This plate is the lid of a machine's base and the floor under a 60 kg process head. Measure from its front edge and centreline, x to the right.

Rails 25 wide carry it, centred at 12.5, 135.5, 574 and 711.5. The first takes M5 screws at x ±150, the others at ±140. Side panels stand 438 apart; from 149 back, posts leave 388. The rear panel is at 724. The deck slides in from the front.

The head's flat base covers 58 to 624. Its own M5 screws pass through the deck into the rails at 135.5 and 574. A steel tray, screwed down with it, spans these two rails: 362 wide, 1 thick, with side lips 20 high. Between 620 and 691 these pass down: a drain box (x −44 to 104), overflow water (x 105 to 171), and hoses, tubes and cables out to x ±167.

Six cable clips with M4 threads hang beneath, at (128, 266), (160, 266), (−28, 391), (52, 391), (−157, 516) and (−65, 516).

Water and dilute peroxide drip on it. 150 a year.

The deck carries a head, fits round the posts and lets everything from above pass down. Polypropylene (PP) stands water and dilute peroxide, and a router cuts the whole outline from sheet.

The longest span between rails is 438 mm. With the head's 600 N spread over it, 12 mm sheet sees 600 × 438 / 8 / (386 × 12² / 6) = 3.5 MPa. That is low enough for PP under constant load. Alone, though, at PP's 1300 MPa, the sheet would sag 5 × 600 × 438³ / (384 × 1300 × 386 × 12³ / 12) = 9 mm at once, and more as it creeps. The head's steel tray prevents that: with a second moment of area of 4600 mm⁴ and 200 000 MPa, it holds the sag to 0.7 mm.

The plate is 436 wide for the first 148 mm, then 386, so it slides between the posts with 1 mm a side. It also clears each side panel by 1 mm and, being 723 long, the rear panel by 1 mm. At the full 438 by 724 it would have no play there, and a plate cut 0.5 mm too large would hold these panels off the frame.

One opening, 344 × 82, spans 614 to 696 and passes box, overflow, hoses and cables together. The 21 mm strips left beside it carry little, as the rear edge has its own rail.

The clip screws are countersunk from above, because the head lies flat over them. The two front screws are countersunk too.

The model, in OpenSCAD:

```openscad
// Deck. Full width ahead of the posts; the rest slides in between them.

$fn = 96;

CLEAR_4 = 4.5;
CLEAR_5 = 5.5;
ROUTER_R = 3.2;
SIDES = [-1, 1];
PP = 12;
HEAD_Y = [154, 128];  // origins of the upper and lower heads, from which HOLD_DOWN_Y counts; this deck carries the lower
TUBE = 25;
FRAME_W = 438;
FRAME_IN = FRAME_W - 2 * TUBE;
FRONT_POST_Y = 185.5;
REAR_POST_Y = 735.5;
KEEPER_Y = 24;  // the deck's front edge, y = 0 in the model; heads, posts, clips and opening are given from the machine's front, 24 ahead of it
POST_FRONT = FRONT_POST_Y - TUBE / 2;
FRAME_BACK = REAR_POST_Y + TUBE / 2;
RAIL_SCREW_X = 140;
// the feeders and the leak cables cross under the deck, above all plumbing
DECK_CLIPS = [
    [128, 290], [-28, 415], [-157, 540],
    [160, 290], [52, 415], [-65, 540]
];
DECK_OPENING = [344, 82, 679];  // width, length and middle of the way for hoses, cables and the trays' overflow
OPENING_R = 8;
LEDGE_SCREW_X = 150;
HOLD_DOWN_Y = [31.5, 470];
eps = 0.01;

LEDGE_SCREWS = [for (s = SIDES) [s * LEDGE_SCREW_X, TUBE / 2]];
RAIL_SCREWS = [
    for (s = SIDES, y = [HEAD_Y[1] + HOLD_DOWN_Y[0], HEAD_Y[1] + HOLD_DOWN_Y[1], REAR_POST_Y])
        [s * RAIL_SCREW_X, y - KEEPER_Y]
];

// 1 mm of play against posts, side panels and rear panel
ear = POST_FRONT - 1 - KEEPER_Y;
neck = FRAME_IN / 2 - 1;
half = FRAME_W / 2 - 1;
rear = FRAME_BACK - 1 - KEEPER_Y;
clips = [for (c = DECK_CLIPS) [c[0], c[1] - KEEPER_Y]];

module outline() {
    // the router leaves its radius in the inner corners
    offset(r = -ROUTER_R) offset(delta = ROUTER_R)
        polygon([
            [half, 0], [half, ear], [neck, ear], [neck, rear],
            [-neck, rear], [-neck, ear], [-half, ear], [-half, 0]
        ]);
}

module oblong(width, height, radius) {
    offset(r = radius)
        square([width - 2 * radius, height - 2 * radius], center = true);
}

module drill(diameter, points) {
    for (p = points)
        translate([p[0], p[1], -eps])
            cylinder(d = diameter, h = PP + 2 * eps);
}

// The seat of an ISO 10642 head, sunk toward -z.
module countersink(size, points) {
    for (p = points)
        translate([p[0], p[1], PP - 0.62 * size])
            cylinder(r1 = size / 2, r2 = 1.12 * size + eps, h = 0.62 * size + eps);
}

module deck() {
    difference() {
        linear_extrude(PP) outline();

        translate([0, DECK_OPENING[2] - KEEPER_Y, -eps])
            linear_extrude(PP + 2 * eps)
                oblong(DECK_OPENING[0], DECK_OPENING[1], OPENING_R);

        drill(CLEAR_5, RAIL_SCREWS);
        drill(CLEAR_5, LEDGE_SCREWS);
        countersink(5, LEDGE_SCREWS);
        drill(CLEAR_4, clips);
        countersink(4, clips);
    }
}

deck();
```
